In each wheel hub of our rescue drone a rotor motor stands on a hollow, fixed axle, and the wheel turns round that axle on two bearings. Something must clamp the bearings' inner rings when the motor is screwed down. That is this part.

On the axle's axis:
- Inner rings: 30 mm bore, 32.4 mm outside. They stand 0.3 mm above the axle's end. The seals round them lie 0.3 mm below the rings' faces.
- Motor base: 29.2 mm across, 3.5 mm thick, four M3 threads on a 19 mm circle. The screws are 10 mm long and come from below through 3.4 mm holes in 5 mm of axle.
- Keep at least 6 mm clear in the centre for the motor's shaft.
- The motor's cable, in a soft 7 mm sleeve, comes down 9.5 mm off the axis, midway between two screws. Its plug is already fitted and is larger than the sleeve.

The motor pulls up with 22 N. The outer rings and seals must turn freely. 80 a year.

The motor's base is smaller than the bearing's bore, so it can't press on the ring itself. A flat disc between them can. At 32 mm across it covers the inner ring and, when centred, stays inside its 32.4 mm edge. The screws' play in the axle and the disc, 0.2 mm each, can put it 0.4 mm off centre, so it may overhang that edge by 0.2 mm. The seal lies 0.3 mm lower, so the disc still clears it. Because the rings stand 0.3 mm proud of the axle, the disc meets them first and the screws clamp them.

Thickness is a balance with the screws. At 1.5 mm, a 10 mm screw still has 3.2 mm of thread in the 3.5 mm base.

The plug can't pass a closed hole, so a 6.8 mm slot runs in from the edge to the cable's place. The disc slips on sideways and lightly grips the soft sleeve. A 7 mm centre hole clears the shaft and leaves 2.6 mm of metal beside the slot.

All of this is a flat outline, so it is laser-cut from aluminium 6061-T6 sheet and tumbled to take off the burrs.

The model, in CadQuery:

```python
"""Retainer. Drawn down by the motor's screws, it clamps the inner rings on the spigot. Its slot slips over the loom"""

import math
import cadquery as cq

M3_CLEAR = 3.4
RING_SHOULDER = 32
RETAINER_T = 1.52
MOTOR_PCD = 19
SHAFT_ROOM = 7
LEAD_HOLE = 6.8
LEAD_R = 9.5


def polar(radius, degrees):
    return radius * math.cos(math.radians(degrees)), radius * math.sin(math.radians(degrees))


MOTOR_SCREWS = [polar(MOTOR_PCD / 2, 45 + 90 * k) for k in range(4)]

retainer = (
    cq.Workplane("XY")
    .circle(RING_SHOULDER / 2)
    .extrude(RETAINER_T)
    .faces(">Z")
    .workplane(origin=(0, 0, 0))
    .pushPoints([(-RING_SHOULDER / 2, 0)])
    .slot2D(RING_SHOULDER - 2 * LEAD_R + LEAD_HOLE, LEAD_HOLE)
    .cutThruAll()
    .pushPoints([(0, 0)])
    .hole(SHAFT_ROOM)
    .pushPoints(MOTOR_SCREWS)
    .hole(M3_CLEAR)
)

result = retainer
```
